At each end of a low robot, an upright support holds the end panel of its upper casing. The same support carries a speaker at the front, and a battery switch and a charging socket at the rear.

Datum: the support's outer face, at the chassis floor, on the centre line; x outward, y across, z up.
- Casing panel: lies against the outer face, M3 screws at y = ±44 and ±132, z = 153.2.
- Electric units: on the outer face at y = 0 or ±95, two M4 screws each, at z = 38.2 and 110.2. The back is hard to reach.
- Chassis threads: M4 at x = 25.5, y = 0 and ±135.
- The deck's moving skirt passes 11 mm behind the outer face.
- Load: about 100 N when a charging plug is pushed in, at z = 74.
- 300 a year, one design for both ends.

Only 11 mm is free behind the outer face, so the support has to be thin and its foot must point outward, under the electric units. An L of 3.04 mm S235, laser-cut with one bend, leaves 7.9 mm to the moving skirt.

It is 300 mm wide, which spans the outer casing screws at ±132, and 165 mm high, 12 mm above them. The 38 mm foot is held by three M4 screws.

Pushing in a plug gives 100 N x 74 mm = 7.4 N m at the bend. The socket sits 95 mm off centre, so only the 110 mm of width centred on it is counted: 44 MPa, against a yield strength of 235 MPa, so it needs no gussets.

The casing's M3 holes are tapped straight into the sheet: six turns are enough for a light panel. The units get self-clinching M4 nuts in 5.4 mm holes, because no spanner reaches behind. All three positions are cut in every piece, so front and rear are the same part. It is zinc plated.

CAD program (build123d, mm):

```python
"""End carrier. Holds up an end of the upper casing (the neck), and the speaker or the battery switch and charging socket; its outer face is x = 0"""

from build123d import *

THIN = 1.52
SHEET, SHEET_R = 3.04, 4
PLATE = 4.76
CLEAR = {3: 3.4, 4: 4.5, 5: 5.5, 6: 6.6, 8: 9, 10: 11}
CLINCH = {3: (4.2, 6.3, 1.5), 4: (5.4, 7.9, 2)}  # self-clinching nuts: hole, body, height
BOTH = (1, -1)
GRILLE_Z = 106
NECK_FOOT_YS, NECK_FOOT_Z = (-132, -44, 44, 132), 185
BASE_Z = 27
BASE_TOP = BASE_Z + PLATE
END_CARRIER_W, END_CARRIER_Z, END_CARRIER_FOOT, END_CARRIER_SCREWS, STATION_YS = 300, 197, 38, (24, (-135, 0, 135)), (-95, 0, 95)
EAR = 12
SPEAKER = (60, 70, 40, "side", [8, 8])


def ear_screws(unit):
    return [(s * (unit[0] + EAR) / 2, 0) for s in BOTH]


def strip(points, thick, radius):
    """Section of a bent sheet along its middle line; radius is the inside one."""
    with BuildSketch() as section:
        with BuildLine():
            FilletPolyline(*points, radius=radius + thick / 2)
        trace(line_width=thick)
    return section.sketch


foot, ys = END_CARRIER_SCREWS
with BuildPart() as carrier:
    extrude(Plane.XZ * strip([(END_CARRIER_FOOT, SHEET / 2), (-SHEET / 2, SHEET / 2), (-SHEET / 2, END_CARRIER_Z - BASE_TOP)], SHEET, SHEET_R), END_CARRIER_W / 2, both=True)
    with Locations([(foot + THIN, y) for y in ys]):
        Hole(CLEAR[4] / 2)
    with BuildSketch(Plane.YZ):
        with Locations([(y, NECK_FOOT_Z - BASE_TOP) for y in NECK_FOOT_YS]):
            Circle(3 / 2)
        with Locations([(y, GRILLE_Z - BASE_TOP + z) for y in STATION_YS for z, _ in ear_screws(SPEAKER)]):
            Circle(CLINCH[4][0] / 2)
    extrude(amount=-SHEET, mode=Mode.SUBTRACT)

result = carrier.part
```
